Background: the landing gear of a camera drone hangs from the hub on four rubber mounts, to keep vibration from the camera. This piece links one mount to the gear's frame. 2,000 a year.

Datum: the mount's vertical axis, at the upper rubber face.
- Two rubber bushes, 12 mm across and 10 mm high, grip the piece from above and below. They sit on a 25 mm spacer, which leaves 5 mm between them. Their spigots are 8.5 mm across and enter it by 2.4 mm each.
- The frame's flat face stands upright, 6 mm to one side of the axis. Two M3 x 14 screws come through 4 mm of plate (6 mm at one of the four mounts), 12 and 32 mm inboard of the axis and 12 mm below the datum.
- A battery leaves 45 mm of room inboard.
- Load: about 6 N hanging, 20 N in a firm landing, up or down.

The piece is gripped in rubber at one end and screwed to a plate at the other. I saw it from a 12 x 16 mm bar of 6061 and mill one step and the holes, so most faces stay as the bar gives them.

The outer end is an ear 5 mm thick, the gap left by the bushes. Its 8.5 mm hole holds both spigots, which keeps the spacer off the metal. The step to full height is 7 mm from the axis and clears the lower bush by 1 mm.

The body runs to 37 mm inboard, 5 mm past the second screw. It is 16 mm deep, so the threads have 2.5 mm of metal below them. They go right through the 12 mm width, and the screws engage at least 8 mm.

At the step, 20 N x 7 mm = 140 N mm on 50 mm³ is about 3 MPa. Fit sets the sizes, not strength.

The model, in CadQuery:

```python
"""Damper block. Its origin is on top of the ear, which lies between two rubber bushes."""

import cadquery as cq

SHEET = 2  # black glass-epoxy
M3 = 3
ARM_Z = 300
TUBE = 10
ARM_BOTTOM = ARM_Z - TUBE / 2
HUB_BOTTOM = ARM_BOTTOM - SHEET
MOUNT_H = 10
MOUNT_SPIGOT = (8.5, 2.4)
EAR_T = 5
GEAR_TOP = HUB_BOTTOM - MOUNT_H
HEAD_BOLTS = [(41, 271), (61, 271)]
BLOCK_X, BLOCK_W, BLOCK_H, BLOCK_STEP = (36, 80), 12, 16, 66
DAMPER_X = 73

block = (
    cq.Workplane("XZ")
    .polyline([
        (BLOCK_X[0] - DAMPER_X, 0),
        (BLOCK_X[0] - DAMPER_X, -BLOCK_H),
        (BLOCK_STEP - DAMPER_X, -BLOCK_H),
        (BLOCK_STEP - DAMPER_X, -EAR_T),
        (BLOCK_X[1] - DAMPER_X, -EAR_T),
        (BLOCK_X[1] - DAMPER_X, 0),
    ])
    .close()
    .extrude(BLOCK_W / 2, both=True)
    .faces(">Z").workplane(origin=(0, 0, 0))
    .hole(MOUNT_SPIGOT[0])
    .faces("<Y").workplane(origin=(0, 0, 0))
    .pushPoints([(x - DAMPER_X, z - GEAR_TOP) for x, z in HEAD_BOLTS])
    .hole(M3)
)

result = block
```
